This part holds the drive end of a motorized conveyor roller still in the frame and lets the motor's leads out. Positions run inward from the outer face of the roller's bearing.

- Bearing: bore 12 mm, from 0 to 8; inner ring 17.1 mm outside.
- Turning end cap: outer face at -4, hole 15.5 mm. It must never rub on the rail, and dust should not find its hole open.
- Rail: inner face nominally at -8.5, at worst -11. A terminal block there grips a hexagon 11.1 mm across flats, 12 over corners, reaching 10 to 20 mm past the rail face.
- Motor's end shield: socket 11 mm, from 8 to 19, with a 2 mm cross pin at 14 whose tip stops 4.25 mm from the axis.
- Three leads of 1.55 mm pass from the socket to the outside.
- Loads: 300 N at the bearing; 1.25 N m of motor reaction; some axial pull.
- 20,000 a year.

The shaft is round apart from its hexagon, so I turn it from 22 mm bar in free-cutting steel, drill it and mill the flats. A 6 mm bore passes the leads and leaves 2.5 mm under the flats. With 300 N acting 15 mm from the rail, the hollow hexagon sees under 35 MPa.

A 22 mm boss, 1.4 mm thick, stands 2 mm beyond the cap. It meets the rail before the cap can, and covers the cap's dust gap. Behind it a 15 mm waist runs in the cap's hole and forms the bearing's shoulder.

The stem is 11.03 mm and knurled, so it grips the socket against the motor's reaction. A ring groove, 2.2 mm wide and 8.5 mm at its bottom, takes the cross pin against pull. Because it runs all round, the shaft can be pressed in at any angle. Even there, 1.25 N m gives only 14 MPa of shear. Both bore mouths are chamfered for the leads.

CAD program (build123d, mm):

```python
"""Cable shaft. Its boss holds the turning cap off the frame and covers the dust gap. In the rear shield a knurl takes the torque, and a pin in the groove the pull.

z points inward, and the bearing's outer face is at z = 1, so each z here is 1 mm more than the brief's position.
"""

from collections import namedtuple
from build123d import *

SHAFT_PRESS = 0.03
SEAT_PRESS = 0.005
CHAMFER, LEAD, LEAD_DROP = 0.5, 1, 0.3
Bearing = namedtuple("Bearing", "name bore d width ring")
CABLE_BEARING = Bearing("ball bearing 6001-2RS C3", 12, 28, 8, 17.1)
BEARING_AT = 1
SHAFT_D = 12
HEX_AF = 11.1
CABLE_OUT = 17
TIP_CHAMFER = 0.8
BOSS_D = 22
BOSS_OUT = 5
BOSS_T, WAIST_D, LEAD_BORE, SOCKET_D, SOCKET_L, HEX_ROUND = 1.4, 15, 6, 11, 11, 0.5
CROSS_PIN_D = 2
CROSS_PIN_Z = 6
PIN_GROOVE_D = 8.5
FLOAT = 0.1
CABLE_TIP_AT = -BOSS_OUT - CABLE_OUT
REAR_SHIELD_AT = BEARING_AT + CABLE_BEARING.width


def half_section(*corners):
    """The face to revolve about z: corners (r, z), or (r, z, fillet)."""
    with BuildSketch() as section:
        with BuildLine():
            Polyline([c[:2] for c in corners], close=True)
        make_face()
        for r, z, radius in (c for c in corners if len(c) == 3):
            fillet(section.vertices().sort_by_distance((r, z, 0))[0], radius)
    return Plane.XZ * section.sketch


def annulus(d, bore, z=0):
    with BuildSketch(Plane.XY.offset(z)) as ring:
        Circle(d / 2)
        Circle(bore / 2, mode=Mode.SUBTRACT)
    return ring.sketch


def hexagon(across, corner=HEX_ROUND):
    with BuildSketch() as outline:
        RegularPolygon(across / 2, 6, major_radius=False)
        fillet(outline.vertices(), corner)
    return outline.sketch


def flats(across, z):
    """What is milled off a shaft to leave a hexagon."""
    with BuildSketch(Plane.XY.offset(z)) as waste:
        Circle(SHAFT_D)
        add(hexagon(across), mode=Mode.SUBTRACT)
    return waste.sketch


r, seat, stem, bore = SHAFT_D / 2, (CABLE_BEARING.bore + SEAT_PRESS) / 2, (SOCKET_D + SHAFT_PRESS) / 2, LEAD_BORE / 2
back, step, end = BOSS_T - BOSS_OUT, REAR_SHIELD_AT - CHAMFER, REAR_SHIELD_AT + SOCKET_L - CHAMFER
with BuildPart() as shaft:
    revolve(half_section(
        (bore, CABLE_TIP_AT + CHAMFER), (bore + CHAMFER, CABLE_TIP_AT), (r - TIP_CHAMFER, CABLE_TIP_AT), (r, CABLE_TIP_AT + TIP_CHAMFER),
        (r, -BOSS_OUT), (BOSS_D / 2, -BOSS_OUT), (BOSS_D / 2, back), (WAIST_D / 2, back), (WAIST_D / 2, BEARING_AT), (seat, BEARING_AT),
        (seat, step), (stem, step), (stem, end - LEAD), (stem - LEAD_DROP, end), (bore + LEAD, end), (bore, end - LEAD)))
    extrude(annulus(SHAFT_D, PIN_GROOVE_D, REAR_SHIELD_AT + CROSS_PIN_Z), CROSS_PIN_D / 2 + FLOAT, both=True, mode=Mode.SUBTRACT)
    extrude(flats(HEX_AF, CABLE_TIP_AT), CABLE_OUT, mode=Mode.SUBTRACT)

result = shaft.part
```
